A valve with three stops, 120° apart, turns at up to 600°/s. An optical switch must see each stop and tell which of them is home. This part interrupts its light.

- Hub: the disc sits on a 10 mm nose against a flat shoulder 20 mm across. M2 threads lie at radius 7.4 mm, at +70° and -70° from the home direction.
- Switch: its fork points at the axis. The arms begin 19.6 mm from the axis, the floor is at 23.6 mm, and the gap is 3 mm wide, centred 0.4 mm ahead of the shoulder.
- It must not be possible to fit it turned to a wrong stop.
- Dry, indoors. 800 a year.

The part only has to block light and stay flat, so it is laser-cut from 0.8 mm stainless 304 sheet and tumbled. In the 3 mm gap that leaves 1.1 mm on each face.

At 45 mm across, the disc enters the fork by 2.9 mm and stays 1.1 mm off its floor. Three notches mark the stops. They are cut in to radius 19 mm, deeper than the fork reaches, so a notch opens the whole light path. Home is 4 mm wide and the other two are 1.5 mm, so the controller can tell it by its length as the disc turns.

A 10.2 mm bore centres the disc on the nose. The two 2.2 mm screw holes are 140° apart on one side and 220° on the other, so they meet the threads in one position only.

CAD program (CadQuery, mm):

```python
"""Valve disc."""

import math
import cadquery as cq

CLEAR = {2: 2.2, 2.5: 2.7, 3: 3.4, 4: 4.5}
COUPLER_NOSE_D = 10
DISC_D, DISC_T, DISC_NOTCH_R, DISC_NOTCHES = 45, 0.8, 19, {0: 4, 120: 1.5, 240: 1.5}  # the wide notch is home
DISC_SCREW_R = 7.4
DISC_SCREW_ANGLE = 70


def polar(r, angle):
    return r * math.cos(math.radians(angle)), r * math.sin(math.radians(angle))


DISC_SCREWS = [polar(DISC_SCREW_R, s * DISC_SCREW_ANGLE) for s in (-1, 1)]

part = (
    cq.Workplane("XY")
    .circle(DISC_D / 2)
    .circle(COUPLER_NOSE_D / 2 + 0.1)
    .pushPoints(DISC_SCREWS)
    .circle(CLEAR[2] / 2)
    .extrude(DISC_T)
)

for angle, width in DISC_NOTCHES.items():
    notch = (
        cq.Workplane("XY")
        .box(10, width, DISC_T, centered=(True, True, False))
        .edges("|Z")
        .fillet(0.4)
        .translate((DISC_NOTCH_R + 5, 0, 0))
        .rotate((0, 0, 0), (0, 0, 1), angle)
    )
    part = part.cut(notch)

result = part
```
